Under each 1,265 x 1,200 mm tread plate of a low operator's platform, three of these members run in the 1,200 direction and carry the plate's underside, 5 mm below the tread surface. They rest on two upright plates 10 mm thick, 900 mm apart, whose top edges are 85 mm below the tread surface. The worst load is a person of 130 kg halfway between the supports; the platform stands indoors among cutting dust, and 180 are made a year.

The two levels leave exactly 80 mm of height, and I use all of it: a channel folded from 4 mm S235, 80 high with 50 mm flanges, painted. Laser and press brake make it in two bends, and its flat flanges give the tread plate and the supports a face to weld to. A 4 mm flat bar on edge would have only a quarter of the stiffness upright, and it would tip over and give the plate no seat.

It is as long as the plate, 1,200 mm, so it overhangs each support by 150 mm and holds the plate up to its edge.

With 1,275 N in the middle of 900 mm the moment is 0.29 kN m. The section modulus, with the rounded bends, is about 16.5 cm3, which gives 17 MPa and a sag of 0.14 mm. Strength is not the limit here; 4 mm is a thickness that welds easily to the 5 mm plate.

The model, in OpenSCAD:

```openscad
// Platform joist.

$fn = 96;

TREAD_T = 5;
JOIST = [50, 80, 4];
PLATFORM_L = 1200;
BEND_RADIUS = 1.5;  // inside, times the thickness
eps = 0.01;

length = PLATFORM_L;

w = JOIST[0];
h = JOIST[1];
t = JOIST[2];
r = BEND_RADIUS * t;

// A area open to the left, from x = left to the web, rounded about the centres of the two bends.
module bend_area(left, radius) {
    x = -(r + t);
    hull()
        for (y = [-TREAD_T - h + r + t, -TREAD_T - r - t]) {
            translate([x, y]) circle(radius);
            translate([left, y - radius]) square([x - left, 2 * radius]);
        }
}

// The section of a sheet of thickness t, folded into a channel.
module folded() {
    difference() {
        bend_area(-w, r + t);
        bend_area(-w - eps, r);
    }
}

rotate([90, 0, 0])
    linear_extrude(height = length, center = true)
        folded();
```
